The touchscreen of a small rover leans back 45 degrees and faces rearward. It is held only at its two lower corners, and this part holds the right one. Origin: the deck's top, on its centre line and midway between the front and rear axles; x right as seen from the front, y rearward, z up.
- Screen: 121 x 78 mm and 6 mm thick. The back of its board passes through y 69.5, z 31.5, at mid-height of the screen.
- Lower right post: 5.5 mm thick, 4 mm long, tapped M2.5. Its end is at x 56.5, y 90.7, z 4.6.
- Deck: M3 screws come up at x 46, y 81.5 and 89. The flat top ends at y 102, the body at y 105.
- A finger presses the upper corner with 10 N, 68 mm up the slope from the post.
- The glass edge must be safe from a knock from behind.
- One a year, for indoor use.

A finger at the top corner tries to lever the lower post off its seat, so the board needs a rest well above the screw. I make a wedge, 20 mm wide and 17 mm high, whose slope supports the board up to 14 mm above the post. The screw then takes 10 x (68 - 14) / 14 = 39 N, which M2.5 carries easily.

That screw enters from the underside through a pocket and clamps the post against a 2 mm web. It must go in before the wedge is on the deck. Beside the post the wedge is full height and has room for two M3 inserts over the deck's holes.

Behind the screen's lower edge a guard rises 0.4 mm clear of the glass and 1.5 mm proud of it. It ends just inside the body's outline.

It is printed in PETG on its base. Guard and pocket rise at 45 degrees, so neither needs support.

The part in OpenSCAD (millimetres):

```openscad
// Display stand right. A low wedge under the display's lower corner. z = 0 is the deck.

$fn = 96;
eps = 0.01;

M25_CLEAR = 2.8;
INSERT_WALL = 0.5;
INSERT_HOLE_DEPTH = 5.5;
WHEEL_D = 60;
AXLE_Z = WHEEL_D / 2;
CHASSIS_H = 35;
REAR_Y = 105;
CLEARANCE = AXLE_Z - CHASSIS_H / 2;
DECK_CHAMFER = 3;
DECK_Z = CLEARANCE + CHASSIS_H;
DISPLAY_H = 78;
DISPLAY_LEAN = 45;
DISPLAY_Y = 69.5;
DISPLAY_Z = 79;
DISPLAY_HOLES = [113, 68];
DISPLAY_POST = 4;
DISPLAY_T = 6;
STAND_X = 51;
STAND_T = 10;
STAND_FRONT = 62;
STAND_REST = [10, 14];
STAND_WEB = 2;
STAND_SCREW_X = 46;
STAND_SCREW_YS = [81.5, 89];
POST_ROOM = 6.4;
HEAD_ROOM = 5.6;
GUARD_GAP = 0.4;
GUARD_RIM = 2.6;
GUARD_PROUD = 1.5;

// [y, z] of a point up the display's back and out from it
function on_slope(up, out) = [
    DISPLAY_Y - up * sin(DISPLAY_LEAN) + out * cos(DISPLAY_LEAN),
    DISPLAY_Z - DECK_Z + up * cos(DISPLAY_LEAN) + out * sin(DISPLAY_LEAN)
];

screw = -DISPLAY_HOLES[1] / 2;
toe = on_slope(screw - 4.5, -DISPLAY_POST);
top = on_slope(screw + STAND_REST[1], 0);
lip = on_slope(screw - 0.5, 0);
edge = -DISPLAY_H / 2 - GUARD_GAP;
face = DISPLAY_T + GUARD_PROUD;
bumper = on_slope(edge - GUARD_RIM, face);
heel = REAR_Y - DECK_CHAMFER;
seat = on_slope(screw, -DISPLAY_POST - STAND_WEB);

// Extrudes a [y, z] profile along x
module along_x(x, length) {
    translate([x, 0, 0])
        rotate([90, 0, 90])
            linear_extrude(length)
                children();
}

// The wedge rises to the display's board, and holds the inserts.
// The guard stands proud of the glass, and takes a knock from behind
module wedge_profile() {
    polygon([
        [STAND_FRONT, 0],
        [heel, 0],
        [bumper[0], bumper[0] - heel],
        bumper,
        on_slope(edge, face),
        on_slope(edge, 0),
        top,
        [STAND_FRONT, top[1]]
    ]);
}

// Room for the display's post, down to the web that it rests on
module post_profile() {
    polygon([
        toe,
        [lip[0], lip[1] + eps],
        on_slope(screw + STAND_REST[0], eps),
        on_slope(screw + STAND_REST[0], -DISPLAY_POST)
    ]);
}

// The display's screw goes in from the underside
module display_screw() {
    translate([0, 0, -eps])
        cylinder(d = M25_CLEAR, h = STAND_WEB + 2 * eps);
    translate([0, 0, -10])
        cylinder(d = HEAD_ROOM, h = 10);
    translate([0, 0, STAND_WEB + eps])
        cylinder(d = POST_ROOM, h = DISPLAY_POST + 1 - eps);
}

difference() {
    along_x(STAND_X - STAND_T, 2 * STAND_T) wedge_profile();

    along_x(STAND_X, STAND_T + eps) post_profile();

    for (y = STAND_SCREW_YS)
        translate([STAND_SCREW_X, y, -eps])
            cylinder(r = 3 / 2 + INSERT_WALL, h = INSERT_HOLE_DEPTH + 0.5 + eps);

    translate([DISPLAY_HOLES[0] / 2, seat[0], seat[1]])
        rotate([DISPLAY_LEAN - 90, 0, 0])
            display_screw();
}
```
